In a small humanoid's hip, one servo lies on its side under the bracket of the joint above. This part connects them. Datum: the lower servo's shaft axis, which runs sideways, and the servo's middle plane.

1. The servo is 40.5 mm between screw faces and 20 mm high as it lies. It reaches 10 mm ahead of the shaft and 30 mm behind.
2. Each face has holes for 2 mm tapping screws 7 mm above the shaft, at 7 mm ahead and 20 and 27 mm behind. A 12 mm boss surrounds the shaft.
3. A 20 mm disc turns on each end of the shaft; its underside is 23.5 mm from the middle plane.
4. The bracket above has a flat 2 mm web with four M2.5 holes on a 14 mm circle, at 45° to the shaft, round an 8 mm hole for the assembly jig's pin. The circle is centred 10 mm behind the shaft.
5. Keep the hip low. The servo can stall at 1.5 N m.

We need 2,000 a year.

Disc clearance decides the sheet. The front screw on each side sits under the disc's edge. Half the case, 1.5 mm of sheet and a 1.3 mm screw head make 23.05 mm, or 23.25 mm with the seat's play, inside the 23.5 mm available; 2 mm sheet would make the head rub. So it is 1.5 mm 5052, laser cut with two bends and anodised.

The shape is a shallow channel as long as the servo, 40 mm, and 40.9 mm wide inside so that the case drops in. Its top face is 14.5 mm above the shaft. That leaves 3 mm over the servo, where a 6 mm web screw stands 2.5 mm through.

The flanges are only 11.5 mm high, cut to a 7 mm radius round the boss. Spreading the screws over 34 mm keeps the largest load at stall to about 1,500 × 20.3 / 1,290 = 24 N. A fourth hole in each flange is spare.

The model, in build123d:

```python
"""Hip cradle, drawn upside down: z = 0 is its top face and the flanges point to +z.

The origin is the centre of the bolt circle; the servo's shaft axis runs along x at y = 10, z = 14.5, and +y is ahead.
"""

from functools import cache
from build123d import *

THIN = 1.5
SERVO_H = 40.5
SERVO_NOSE = 10.0
SERVO_TAIL = 30.0
HOLE_SIDE, HOLE_AHEAD, HOLE_SPARE, HOLE_MID, HOLE_TAIL = 7.0, 7.0, 12.5, 20.0, 27.0
SEAT_PLAY = 0.4
SEAT = SERVO_H + SEAT_PLAY
CASE_CLEAR = 2.2
M25_CLEAR = 2.7
BOLT_CIRCLE, CENTRE_HOLE = 14.0, 8.0
HIP_REACH, HIP_SPAN, HIP_LENGTH, HIP_FLANGE = 14.5, SEAT + 2 * THIN, SERVO_NOSE + SERVO_TAIL, 11.5
HIP_AHEAD = HIP_LENGTH / 2 - SERVO_NOSE
BOSS_CLEAR = 7.0
SIDES = (1, -1)


def root(x, y, heading):
    """Where a bend starts on a sheet's underside; the flange leaves toward heading, in degrees from +x."""
    return Location((x, y, 0), (0, 0, heading - 90))


def flange(start, leaf, width, t, angle=90):
    """Adds a bend and the flat leaf beyond it, and gives the leaf's place."""
    axis = start * Pos(0, 0, 2 * t)
    revolve(start * Pos(0, 0, t / 2) * Rot(90, 0, 0) * Face.make_rect(width, t), Axis(axis.position, Plane(axis).x_dir), angle)
    place = axis * Rot(angle, 0, 0) * Pos(0, 0, -2 * t)
    extrude(place * leaf, amount=t, dir=Plane(place).z_dir)
    return place


def horn_holes(at=(0, 0), turn=45, d=M25_CLEAR):
    """Four holes on the bolt circle round a centre hole."""
    with BuildSketch() as holes:
        with Locations(at):
            Circle(CENTRE_HOLE / 2)
            with PolarLocations(BOLT_CIRCLE / 2, 4, turn):
                Circle(d / 2)
    return holes.sketch


def u_roots(span, t):
    return [root(side * (span / 2 - 2 * t), 0, 90 - 90 * side) for side in SIDES]


def hip_web():
    with BuildSketch() as web:
        Rectangle(HIP_SPAN - 4 * THIN, HIP_LENGTH)
        add(horn_holes(), mode=Mode.SUBTRACT)
    return web.sketch


def hip_flange(side):
    axis = HIP_REACH - 2 * THIN
    with BuildSketch() as leaf:
        Rectangle(HIP_LENGTH, HIP_FLANGE - 2 * THIN, align=(Align.CENTER, Align.MIN))
        fillet(leaf.vertices().group_by(Axis.Y)[-1], 1)
        with Locations((-side * HIP_AHEAD, axis)):
            Circle(BOSS_CLEAR, mode=Mode.SUBTRACT)
        with Locations([(side * (back - HIP_AHEAD), axis - HOLE_SIDE) for back in (-HOLE_AHEAD, HOLE_SPARE, HOLE_MID, HOLE_TAIL)]):
            Circle(CASE_CLEAR / 2, mode=Mode.SUBTRACT)
    return leaf.sketch


@cache
def make_hip_cradle():
    """Shallow channel that holds the hip pitch servo on its side."""
    with BuildPart() as cradle:
        extrude(hip_web(), THIN)
        for side, start in zip(SIDES, u_roots(HIP_SPAN, THIN)):
            flange(start, hip_flange(side), HIP_LENGTH, THIN)
    return cradle.part


result = make_hip_cradle()
```
